- Insulates one motor coil from the iron tooth it sits on.
- Tooth: 5 × 35 in section with sharp corners, 24 long from its free end to the yoke.
- Coil: wound directly on this part, 20 high, from 2 to 22 above the tooth's free end. Every tenth of a millimetre used here is lost to copper.
- The winding works at up to 600 V against the earthed iron and may reach 110 °C.
- It is slid over the tooth together with its coil, then cast in resin.
- Six in a motor, 2,400 a year.

Aramid paper stands the heat and the voltage in a thin layer, so the wall is only 0.3. It is wound on a mandrel, which needs no mould.

Paper cannot follow a sharp corner, so the inside has 1 mm radii. The opening is 5.3 × 36.3: 0.15 of play on each flank, where space costs copper, and 0.65 at each end. With only 0.15 at the ends, the tooth's square corners would foul the radii.

The sleeve runs the full 24 of the tooth. It therefore stands out 2 beyond the coil at both ends and lengthens the path from wire to iron.

CAD program (CadQuery, mm):

```python
"""Tooth sleeve. Stands out beyond the coil at both ends."""

import cadquery as cq

STACK = 35
TOOTH_W = 5
TOOTH_H = 24
SLEEVE_T = 0.3
CUT_PLAY = 0.3
EYE_R = 1
EYE_W, EYE_L = TOOTH_W + CUT_PLAY, STACK + CUT_PLAY + EYE_R


def eye(build=0):
    """The winding mandrel, with so much wound on it."""
    return (
        cq.Workplane("XY")
        .rect(EYE_W + 2 * build, EYE_L + 2 * build)
        .extrude(TOOTH_H)
        .edges("|Z")
        .fillet(EYE_R + build)
    )


sleeve = eye(SLEEVE_T).cut(eye())

result = sleeve
```
